Design the rudder of a small survey aircraft. It swings 25 degrees each way about an upright hinge line. The datum is that line at the lower hinge.

The fin ahead of it ends 0.8 mm before the hinge line and is about 10 mm thick at the bottom and 14 mm from mid-height up. Two 3 mm pin hinges, at 0 and 127 mm height, reach 15 mm into the rudder. The fin overhangs at 195 mm, and the fuselage deck lies 57 mm below the datum. A control horn stands on the right side at 23 mm height. Its base is 8 x 20 mm, centred 20 mm behind the hinge line, and two 4.6 mm bosses, 12 mm apart, reach through 6 mm of material to a backing plate of the same size. Its level blade, 2 mm thick, leans forward from the base, so that the pushrod's joint stands abreast of the hinge line.

At 20 m/s and full travel the air turns it back with about 0.055 N m. We build 500 aircraft a year with one rudder each.

A hinge moment of 0.055 N m is light work for solid foam, and low mass behind the hinge is welcome. The rudder is moulded in EPO beads, parted on its centre plane.

It runs from 44 mm below the datum to 194 mm above, leaving 1 mm under the fin's overhang. The chord behind the hinge line is about 55 mm. The sides continue the fin's section and end in an edge about 3 mm thick, which beads can fill.

The nose begins 0.8 mm behind the hinge line, with a flat 1.4 mm wide. From there both sides are bevelled at 31 degrees, which exceeds the 25 degrees of travel, so the nose doesn't meet the fin.

The hinge slots open to the right, so the hinges are laid in and glued from one side. Flats on both faces bring the foam to the 6 mm that the horn and its plate grip, and 5 mm holes pass the bosses.

The model, in FreeCAD:

```python
"""Rudder, in the aircraft's coordinates: x points left, y aft and z up. The brief's datum lies at (0, 821, 161)."""

import math
import FreeCAD as App
import Part
from FreeCAD import Vector

SIDES = (1, -1)  # left, right
GLUE = 0.1
LAND = 3
TAIL_HINGE = 821
FIN = [(100, 600, 877, 16, 66), (120, 604, 877, 17, 54), (140, 620, 877, 18, 27), (156, 647, 877, 19, 11), (172, 668, 877, 20, 3), (190, 681, 876, 20, 0),
       (296, 726, 876, 18, 0), (364, 753, 875, 15, 0), (383, 760, 875, 12, 0), (398, 766, 875, 4, 0)]
RUDDER_Z, RUDDER_HINGES, RUDDER_HORN = (117, 356), (161, 288), 184
HINGE_D, HINGE_L, HINGE_GAP, BEVEL = 3, 15, 0.8, 31
HORN_BASE = (8, 20, 2)
HORN_AFT = 20
HORN_PITCH = 12
HORN_GRIP = 6
HORN_T = 2


def between(rows, at):
    """The row at a station, on curves through the rows that never overshoot them."""
    rates = [[(v - u) / (b[0] - a[0]) for u, v in zip(a, b)] for a, b in zip(rows, rows[1:])]
    slopes = [rates[0], *([2 * p * q / (p + q) if p * q > 0 else 0 for p, q in zip(a, b)] for a, b in zip(rates, rates[1:])), rates[-1]]
    k = min(max(sum(r[0] <= at for r in rows) - 1, 0), len(rows) - 2)
    h = rows[k + 1][0] - rows[k][0]
    t = (at - rows[k][0]) / h
    return [(1 + 2 * t) * (1 - t) ** 2 * a + t * (1 - t) ** 2 * h * p + t * t * (3 - 2 * t) * b + t * t * (t - 1) * h * q
            for a, b, p, q in zip(rows[k], rows[k + 1], slopes[k], slopes[k + 1])]


def even(rows, count):
    return [between(rows, rows[0][0] + (rows[-1][0] - rows[0][0]) * k / (count - 1)) for k in range(count)]


def curve(points):
    spline = Part.BSplineCurve()
    spline.interpolate(Points=points, Parameters=[float(k) for k in range(len(points))])
    return spline.toShape()


def tail_section(station, lead, trail, thick, flare):
    """Symmetric aerofoil; the flare widens it ahead of the hinge line only."""
    def half(f):
        bump = math.sin(math.pi * min(f / 0.8, 1) ** 0.75) ** 2
        return 5 * thick * (0.2969 * f ** 0.5 - 0.126 * f - 0.3516 * f ** 2 + 0.2843 * f ** 3 - 0.1036 * f ** 4) + f * LAND / 2 + bump * flare / 2
    shares = [(k / 11) ** 2 for k in range(12)]
    faces = [[Vector(s * half(f), lead + f * (trail - lead), station) for f in shares] for s in SIDES]
    return Part.Wire([curve(faces[0]), Part.LineSegment(faces[0][-1], faces[1][-1]).toShape(), curve(faces[1])])


def span(middle, size):
    return middle - size / 2, middle + size / 2


def block(xs, ys, zs):
    return Part.makeBox(xs[1] - xs[0], ys[1] - ys[0], zs[1] - zs[0], Vector(xs[0], ys[0], zs[0]))


def fin_body():
    return Part.makeLoft([tail_section(*r) for r in even(FIN, 22)], True, False, False, 8)


def beyond_hinge(y, z):
    """Outline, seen along the hinge line, of all that lies behind a control surface's bevelled nose."""
    reach, nose = 30, y + HINGE_GAP
    shoulder = nose + reach * math.tan(math.radians(BEVEL))
    points = [(0.7, nose), (reach, shoulder), (reach, y + 120), (-reach, y + 120), (-reach, shoulder), (-0.7, nose)]
    return Part.Face(Part.makePolygon([Vector(*p, z) for p in points + points[:1]]))


def horn_seats(at):
    """Flats and holes for a horn, to cut from a surface; at: the horn's grip, z toward its tip."""
    width, length = HORN_BASE[0] + 0.6, HORN_BASE[1] + 0.6
    tools = [block(span(0, width), span(HORN_AFT, length), span(side * (HORN_GRIP / 2 + 10), 20)) for side in SIDES]
    tools.append(block(span(0, HORN_T + 1), span(HORN_AFT / 2 - 3, HORN_AFT + 6), span(HORN_GRIP / 2 + 10, 20)))
    for y in span(HORN_AFT, HORN_PITCH):
        tools.append(Part.makeCylinder(2.5, 20, Vector(0, y, -10)))
    return [tool.transformed(at.toMatrix()) for tool in tools]


def horn_place(at, out):
    aft = Vector(0, 1, 0)
    return App.Placement(at, App.Rotation(aft.cross(out), aft, out, "ZXY"))


rudder = beyond_hinge(TAIL_HINGE, RUDDER_Z[0]).extrude(Vector(0, 0, RUDDER_Z[1] - RUDDER_Z[0] - 1))
rudder = rudder.common(fin_body())
cuts = [block((-40, HINGE_D / 2), span(TAIL_HINGE, 2 * HINGE_L + 1), span(z, HINGE_D + GLUE)) for z in RUDDER_HINGES]
cuts += horn_seats(horn_place(Vector(0, TAIL_HINGE, RUDDER_HORN), Vector(-1, 0, 0)))
for tool in cuts:
    rudder = rudder.cut(tool)

result = rudder.removeSplitter()
Part.show(result)
```
